All supply lines enter a robot through the back of its base, on a panel that also carries a small circuit board and closes the base against coolant. Heights are above the stand, sides from the centreline: the base's face is 171 mm high and narrows from 120 mm wide at the stand to 110 near the top, with an opening ±43 mm wide from 18 to 145.5 mm, and M4 threads at ±49 mm at heights 16, 88 and 160. The panel takes two sockets (48 × 35 mm cut-out, four M4 at ±35 and ±16 mm, an insert held from behind by two M3 57 mm apart, a flange ±21.5 mm high and a lever reaching 35 mm below centre), two M10 air unions, a 50 × 30 mm board on four M3 posts at ±21 and ±11 mm, an M3 cell clip and an M4 earth screw; 2,000 a year.

Almost everything here screws into the panel, so its thickness has to provide the threads. I take 4 mm DC01 sheet: M3 and M4 get at least their own diameter, and the short union threads find enough hold. Loose nuts behind the panel are avoided. It is laser cut, tapped and painted, with the threads and the seats of the earth screw and the six fixing screws masked, because paint there would insulate the panel from earth. The threads go right through, so threadlocker seals them against coolant; the earth screw goes in dry and gets a dab of sealant on its outer end.

At 110 × 158 mm it covers the opening and its six screws, and stays inside the base's face. It is flat, and the screws stand at most 98 mm apart to press it on its gasket.

The levers set the sockets' places. The lower one is centred at 43 mm, so its lever ends 8 mm above the stand. The upper one is at 111 mm, which leaves 11.5 mm between its lever and the flange below. The unions go above, at 140 mm. Board posts and cell clip use the strip between the two cut-outs, and the earth screw sits at the top, between the unions.

CAD program (OpenSCAD, mm):

```openscad
// Connector plate, lying flat as seen from inside the base: x runs sideways from the centreline, y is the height above the stand, and z = 0 is the outer face.

$fn = 96;

CLEAR_4 = 4.5;  // clearance hole for M4

// connector plate
PANEL_T = 4;
PANEL_HALF = 55;
PANEL_Z = [9, 167];
PANEL_SCREWS = [for (y = [-49, 49], z = [16, 88, 160]) [y, z]];
SOCKETS = [[0, 43], [0, 111]];  // power and signal, each with its lever below it
PANEL_UNIONS = [[-35, 140], [35, 140]];
BOARD_AT = [-14, 77];
BOARD_HOLES = [21, 11];

// heavy-duty bulkhead housing, size 6 B; its insert is fitted from behind
SOCKET_SCREWS = [35, 16];
SOCKET_CUTOUT = [24, 17.5];
INSERT_SCREWS = 57;

CELL_CLIP = [28, 68];
EARTH_SCREW = [0, 139];

module four(d) {
    for (a = [-1, 1], b = [-1, 1])
        translate([a * d.x, b * d.y]) children();
}

module oblong(u0, u1, v0, v1, radius) {
    translate([u0 + radius, v0 + radius])
        offset(r = radius)
            square([u1 - u0 - 2 * radius, v1 - v0 - 2 * radius]);
}

module holes(spots, diameter) {
    for (spot = spots)
        translate(spot) circle(d = diameter);
}

module socket() {
    oblong(-SOCKET_CUTOUT.x, SOCKET_CUTOUT.x, -SOCKET_CUTOUT.y, SOCKET_CUTOUT.y, 3);
    four(SOCKET_SCREWS) circle(d = 4);
    holes([[-INSERT_SCREWS / 2, 0], [INSERT_SCREWS / 2, 0]], 3);
}

linear_extrude(PANEL_T)
    difference() {
        oblong(-PANEL_HALF, PANEL_HALF, PANEL_Z[0], PANEL_Z[1], 5);
        holes(PANEL_SCREWS, CLEAR_4);
        for (at = SOCKETS)
            translate(at) socket();
        holes(PANEL_UNIONS, 10);
        translate(BOARD_AT) four(BOARD_HOLES) circle(d = 3);
        holes([CELL_CLIP], 3);
        holes([EARTH_SCREW], 4);
    }
```
